A cargo drone's flight controller and compass need a common, level support above the power wiring. From the drone's centre, with the nose toward -y, six M3 standoffs carry it at (±53.7, ±44.0) and (±11.3, -68.5) mm. The controller is 54 x 72 mm and is taped down at the centre, with plug sockets along both long sides. The compass is a 54 mm puck centred at y = -120, held from below by two M3 screws at (±15, -112); nothing magnetic may be near it. Signal leads come up from underneath on both sides of the controller. The parts on it weigh under 150 g, but the rotors shake them constantly. Make 300 a year.

With so light a load, stiffness and a non-magnetic material matter more than strength. A flat 2 mm sheet of 5052 aluminium does both and is laser-cut in one pass, with no bends.

The plate is 122 mm wide over the four outer standoffs. Ahead of them it tapers to 36 mm at the nose, since it only has to hold two compass screws there. The puck overhangs the tip by 11 mm.

Beside the controller I cut two slots, 14 x 50 mm, centred 46 mm from the middle. The leads rise through them directly beside the sockets, and 8 mm of sheet remains outside each slot. All screw holes are 3.4 mm, which lets six standoffs line up without fitting. The corners have 6 mm radii. Tumbling takes the burr off the slots before anodising, but leads that are shaken all the time can still chafe through on a bare 2 mm edge. Before the drone flies, each slot must get a push-on plastic edging strip for 2 mm sheet, 116 mm long, all the way round. With 2 mm of strip on each side, 10 mm of the slot's width is left for the leads.

The model, in build123d:

```python
"""Controller plate."""

from build123d import *

CLEAR = {3: 3.4, 4: 4.5}
STANDOFF_AT = (65, 24.5)
PLATE_T, DECK = 2, [(18, -136), (61, -56), (61, 56)]
DECK_SLOT, DECK_SLOT_X = (14, 50), 46
SATELLITE_Y = -120
SATELLITE_SCREWS = [(15, 8), (-15, 8)]


def turned(x, y, angle):
    return tuple(Vector(x, y).rotate(Axis.Z, angle))[:2]


def both_sides(half):
    return [*half, *((-x, y) for x, y in reversed(half))]


STANDOFFS = [turned(STANDOFF_AT[0], s * STANDOFF_AT[1], a) for a, s in ((60, -1), (120, 1), (240, -1), (300, 1), (240, 1), (300, -1))]


def outline(points, plane=Plane.XY):
    with BuildSketch(plane, mode=Mode.PRIVATE) as sketch:
        with BuildLine():
            Polyline(*points, close=True)
        make_face()
    return sketch.sketch


with BuildPart() as plate:
    with BuildSketch() as sketch:
        add(outline(both_sides(DECK)))
        fillet(sketch.vertices(), 6)
        with Locations(*STANDOFFS, *[(x, SATELLITE_Y + y) for x, y in SATELLITE_SCREWS]):
            Circle(CLEAR[3] / 2, mode=Mode.SUBTRACT)
        with Locations((DECK_SLOT_X, 0), (-DECK_SLOT_X, 0)):
            SlotOverall(DECK_SLOT[1], DECK_SLOT[0], rotation=90, mode=Mode.SUBTRACT)
    extrude(amount=PLATE_T)

result = plate.part
```
